- Joins two folding blades to a drone's motor.
- Datum: the rotor's axis, on the motor's top face, 42 mm across.
- The 12 mm shaft stands 3 mm proud, with an M5 thread. Four M4 threads lie on a 32 mm circle, at 30° each side of the line square to the blades.
- Blade pivots at ±37 mm: M5 bolts through 12 mm bushes. A strap holds the bushes' upper ends, its underside at 26.3 mm; it must bear on the bushes only.
- Each blade root is 15 mm thick and 22 mm in radius, on a 1 mm washer whose underside is at 9 mm.
- Blades swing at least 90° each way, then stop.
- Each blade pulls 4.5 kN, half of it on this part. Torque 7 N m.
- Blade pairs differ by up to 20 g mm, to be trimmed here.

The hub is a 9 mm plate with two ears and a block in the middle, milled from 6061-T6.

Each bush sits in a 12 mm seat, 2 mm deep, so the blade's pull goes through the seat and not the bolt: 2.25 kN over 24 mm² is 94 MPa. The ear is 26 mm wide. After bolt hole, seat and nut slot it keeps about 158 mm², or 14 MPa.

The middle block, 29 × 18 mm, is the blades' stop. Its faces clear the swinging roots by 0.5 mm and let them turn 93°. It ends at 26.2 mm, 0.1 below the strap, so the strap clamps the bushes alone. An M5 screw sunk in the block holds the hub to the shaft.

Slots under the ears, 8.2 mm wide, keep the lock nuts from turning. Four M5 threaded holes take set screws of different lengths for balance.

CAD program (build123d, mm):

```python
"""Hub."""

import math
from functools import cache
from build123d import *

CLEAR = {3: 3.4, 4: 4.5, 5: 5.5, 6: 6.6}  # ISO 273 medium
LEAD = 0.5  # lead-in chamfer of bores and spigots
R6 = 3.1
R8 = 4.1
BEARING_BORE = 12
BELL_BOSS = 42
SHAFT_Z = (18.5, 66)
HUB_Z, HUB_T, HUB_PIVOT, HUB_EAR, HUB_BLOCK, HUB_HEAD = 63, 9, 37, 13, (29, 18), (9.5, 7)
HUB_SCREWS = [(16 * math.cos(math.radians(a)), 16 * math.sin(math.radians(a))) for a in (60, 120, 240, 300)]
NUT_SLOT = (14, 8.2, 5)  # under each ear, it keeps the lock nut from turning
TRIM_SCREWS = [(x, y) for x in (-23, 23) for y in (-7.5, 7.5)]
ROOT_T = 15
WASHER_T = 1
BUSH_D = 12
BUSH_SEAT = 2
BLADE_SPRING = 1.3
BLADE_Z = HUB_Z + HUB_T + WASHER_T + ROOT_T / 2
STRAP_Z = BLADE_Z + ROOT_T / 2 + BLADE_SPRING
HUB_TOP = STRAP_Z - 0.1  # the strap bears on the bushes only
BOTTOM = (Align.CENTER, Align.CENTER, Align.MIN)


def outline(points, inset=0.0, corner=0.0, plane=Plane.XY):
    """A polygon on a plane, with its sides moved in and its corners rounded."""
    if sum(a[0] * b[1] - b[0] * a[1] for a, b in zip(points, [*points[1:], points[0]])) < 0:
        points = points[::-1]
    with BuildSketch(plane) as sketch:
        Polygon(*points, align=None)
        if inset:
            offset(amount=-inset, kind=Kind.INTERSECTION)
        if corner:
            fillet(sketch.vertices(), corner)
    return sketch.sketch


def turned(profile):
    """The solid of revolution about z of a profile of (radius, z) points."""
    with BuildPart() as part:
        revolve(outline(profile, plane=Plane.XZ), Axis.Z)
    return part.part


def drill(at, along, d, depth):
    """Cuts a flat-ended hole from a point into the part that is being built."""
    with Locations(Plane(origin=at, z_dir=along)):
        Cylinder(d / 2, depth, align=BOTTOM, mode=Mode.SUBTRACT)


def bore(at, along, d, depth, over=1):
    """A bore with a lead-in at its mouth, which reaches over a slanted face."""
    r = d / 2
    add(Plane(origin=at, z_dir=along).location * turned([(0, -over), (r + LEAD + over, -over), (r, LEAD), (r, depth), (0, depth)]), mode=Mode.SUBTRACT)


def near(sketch, *points):
    """The sketch's vertices that lie nearest to these points."""
    return [sketch.vertices().sort_by_distance((*p, 0))[0] for p in points]


@cache
def make_hub():
    top = HUB_TOP - HUB_Z
    with BuildPart() as part:
        with BuildSketch() as plan:
            SlotCenterToCenter(2 * HUB_PIVOT, 2 * HUB_EAR)
            Circle(BELL_BOSS / 2)
            fillet(near(plan, *[(x, y) for x in (-16, 16) for y in (-HUB_EAR, HUB_EAR)]), R8)
        extrude(amount=HUB_T)
        Box(*HUB_BLOCK, top, align=BOTTOM)  # stops the blades
        bore((0, 0, 0), (0, 0, 1), BEARING_BORE + 0.1, SHAFT_Z[1] - HUB_Z + 0.5)
        drill((0, 0, top), (0, 0, -1), CLEAR[5], top)
        drill((0, 0, top), (0, 0, -1), *HUB_HEAD)
        for x, y in HUB_SCREWS:
            drill((x, y, 0), (0, 0, 1), CLEAR[4], HUB_T)
        for x, y in TRIM_SCREWS:
            drill((x, y, 0), (0, 0, 1), 5, HUB_T)
        for s in (-1, 1):
            drill((s * HUB_PIVOT, 0, 0), (0, 0, 1), CLEAR[5], HUB_T)
            drill((s * HUB_PIVOT, 0, HUB_T), (0, 0, -1), BUSH_D, BUSH_SEAT)
        with BuildSketch():
            with Locations((-HUB_PIVOT, 0), (HUB_PIVOT, 0)):
                RectangleRounded(*NUT_SLOT[:2], R6)
        extrude(amount=NUT_SLOT[2], mode=Mode.SUBTRACT)
    return part.part


result = make_hub()
```
